- Keeps a tug's cables away from a running chain and its sprocket.
- It stands on a steel shelf. Seen from above, the chain's space is a corner: one side 111 mm long from the bay's outer wall, the other 147 mm long to the back wall, at right angles. The shelf ends along both sides, and its corner between them is rounded to 20 mm.
- Nine cables, up to 8 mm thick, run past as an upright band from 9 to 62 mm above the shelf. They must not be bent round a radius below 20 mm.
- They are tied at three places with 3.6 mm straps.
- Loads: the cables' weight and tugs by hand.
- 40 a year, for left and right bays; oily and damp.

The band of cables reaches 62 mm, so a fence 70 mm high screens all of it. Nothing heavy leans on it, and 2 mm S235 is stiff enough once its lower edge is welded to the shelf.

A sharp fold would pinch the cables where they turn, so the corner is rolled to an inside radius of 20 mm. The cables lie on the outside of the bend, at 22 mm.

Straps go through three pairs of 6 mm holes: one pair on the short side, two on the long. The holes of a pair are 56 mm apart, just wider than the band, so each strap holds it flat. They lie evenly about the fence's mid-height, and turned over the piece serves the opposite bay. It is laser-cut and painted after welding.

CAD program (OpenSCAD, mm):

```openscad
/*
Loom fence, drawn for the right bay. Turned over, it serves the other side.

x = 397 is the outer wall's inner face and y = 15 the back wall's; z = 0 is the fence's mid-height, 35 above the shelf.
*/

$fn = 96;
eps = 0.1;

WALL = 3;
OUTER_X = 400;
BACK_Y = 15;
// it parts the loom from chain and pinion
FENCE_X = 286;
FENCE_Y = -132;
FENCE_T = 2;
FENCE_H = 70;
FENCE_R = 20;
// x on the fence's front, y on its side; between a tie's holes
LOOM_TIES = [318, [-95, -55]];
TIE_SPAN = 56;

// The bend's arc of radius r, from angle a to angle b.
function bend(r, a, b) =
    [for (i = [0 : $fn / 4])
        let (angle = a + (b - a) * i / ($fn / 4))
        [FENCE_X + FENCE_R + r * cos(angle), FENCE_Y + FENCE_R + r * sin(angle)]];

// The sheet's section, bent with an inside radius of FENCE_R.
module section() {
    polygon(concat(
        [[FENCE_X - FENCE_T, BACK_Y]],
        bend(FENCE_R + FENCE_T, 180, 270),
        [[OUTER_X - WALL, FENCE_Y - FENCE_T], [OUTER_X - WALL, FENCE_Y]],
        bend(FENCE_R, 270, 180),
        [[FENCE_X, BACK_Y]]
    ));
}

module tie_hole() {
    cylinder(r = 3, h = FENCE_T + 2 * eps, center = true);
}

module fence() {
    x = FENCE_X - FENCE_T / 2;
    y = FENCE_Y - FENCE_T / 2;
    difference() {
        linear_extrude(height = FENCE_H, center = true) section();
        for (z = [-TIE_SPAN / 2, TIE_SPAN / 2]) {
            translate([LOOM_TIES[0], y, z]) rotate([90, 0, 0]) tie_hole();
            for (v = LOOM_TIES[1])
                translate([x, v, z]) rotate([0, 90, 0]) tie_hole();
        }
    }
}

fence();
```
